This ring drives the twelve iris blades of an enlarger lens. Heights are in mm over the lens's rear face; angles run anticlockwise seen from the front.

It turns 77° without grease in a brass bore 39.4 across, from 24.4 to 32.2, where a step opens to 41.4. Above that, from 33.5 to 36.2, is the cell's M41 x 0.5 thread, 40.46 across its crests. Its underside, at 21.45, is the roof of the blade chamber. Above and inside it sits a glass cell: nose at 23.1, body 35.4 across, and a step at 33.25.

Each blade pivots at radius 17.7, the first at 0°, the others every 30°. Its driven pin, 1.4 across, starts at radius 17.7, 126° ahead of the pivot, and comes in to radius 13.84. A 76° turn must swing the blade 39°.

A screw tip 1.5 across, at 60° and height 31.9, reaches in to radius 18.35 and turns the ring. The ring must lift out forwards for cleaning. Keep 25 across open.

The screw works about 11 mm above the blades, so the ring is a flat plate with a tall sleeve. The sleeve also gives a journal 7.6 mm long, which centres the plate. It is 39.3 mm across, with 0.05 mm of radial play.

A 40.3 mm collar hangs on the bore's step and sets the plate's height. It has 0.15 mm of clearance under the cell; the 1.4 mm plate has 0.25 mm. Held between step and cell, the collar also keeps the plate square within about 0.2°; the short journal alone would let it tilt 0.8°.

Twelve slots, 1.5 mm wide, take the pins. Slanted 20° from the radius, they give the 39° swing in 76° of turn; radial ones would need about 80°. The pins travel 4.2 mm inward and the slots allow 4.4 mm. An open notch, 1.6 mm wide and 2.5 mm deep, takes the screw's tip. With the screw out, the ring lifts out forwards.

Aluminium 6061-T6 is turned, slotted and tumbled. Hard anodising lets it run dry against brass.

The model, in FreeCAD:

```python
"""Operating ring."""

import FreeCAD as App
import Part
from FreeCAD import Vector

IRIS_Z = 21
SMALL_EDGE = 0.2
RELIEF_IN_W = 1.3
FRONT_THREAD_Z = 33.5
CHAMBER_T = 0.9
PLATE_T = 1.4
THROAT_R = 12.6
STEP_Z = IRIS_Z + CHAMBER_T / 2
PLATE_Z = STEP_Z + PLATE_T
BLADES = 12
PIVOT_R = 17.7
PIN_SPAN = 126
PIVOT_D = 1.5
CAM_SLANT, CAM_IN, CAM_OUT = 20, 4.4, 0.2  # each slot, from where its pin stands at full opening
SLEEVE_R, SLEEVE_IN_R, SLEEVE_Z, COLLAR_R = 19.65, 18.7, 33.1, 20.15
COLLAR_Z = FRONT_THREAD_Z - RELIEF_IN_W
NOTCH_W, NOTCH_DEPTH = 1.6, 2.5
DRIVE_ANGLE = 60

ORIGIN = Vector(0, 0, 0)
AXIS = Vector(0, 0, 1)

profile = [
    (THROAT_R, STEP_Z), (SLEEVE_R - SMALL_EDGE, STEP_Z), (SLEEVE_R, STEP_Z + SMALL_EDGE), (SLEEVE_R, COLLAR_Z),
    (COLLAR_R, COLLAR_Z), (COLLAR_R, SLEEVE_Z), (SLEEVE_IN_R, SLEEVE_Z), (SLEEVE_IN_R, PLATE_Z),
    (THROAT_R, PLATE_Z),
]
points = [Vector(r, 0, z) for r, z in profile]
ring = Part.Face(Part.makePolygon(points + points[:1])).revolve(ORIGIN, AXIS, 360)

# a slanted slot for each blade
x_in, x_out, slot_r = PIVOT_R - CAM_IN, PIVOT_R + CAM_OUT, PIVOT_D / 2
a = Vector(x_in, -slot_r, STEP_Z)
b = Vector(x_out, -slot_r, STEP_Z)
c = Vector(x_out, slot_r, STEP_Z)
d = Vector(x_in, slot_r, STEP_Z)
outline = Part.Wire([
    Part.LineSegment(a, b).toShape(),
    Part.Arc(b, Vector(x_out + slot_r, 0, STEP_Z), c).toShape(),
    Part.LineSegment(c, d).toShape(),
    Part.Arc(d, Vector(x_in - slot_r, 0, STEP_Z), a).toShape(),
])
slot = Part.Face(outline).extrude(Vector(0, 0, PLATE_T))
slot.rotate(Vector(PIVOT_R, 0, 0), AXIS, -CAM_SLANT)
slot.rotate(ORIGIN, AXIS, PIN_SPAN)  # the first blade's slot
for i in range(BLADES):
    ring = ring.cut(slot.rotated(ORIGIN, AXIS, i * 360 / BLADES))

# notch for the drive screw
notch_l = 2 * (COLLAR_R - SLEEVE_IN_R)
notch = Part.makeBox(
    notch_l, NOTCH_W, 2 * NOTCH_DEPTH,
    Vector(SLEEVE_R - notch_l / 2, -NOTCH_W / 2, SLEEVE_Z - NOTCH_DEPTH),
)
notch.rotate(ORIGIN, AXIS, DRIVE_ANGLE)

result = ring.cut(notch)
Part.show(result)
```
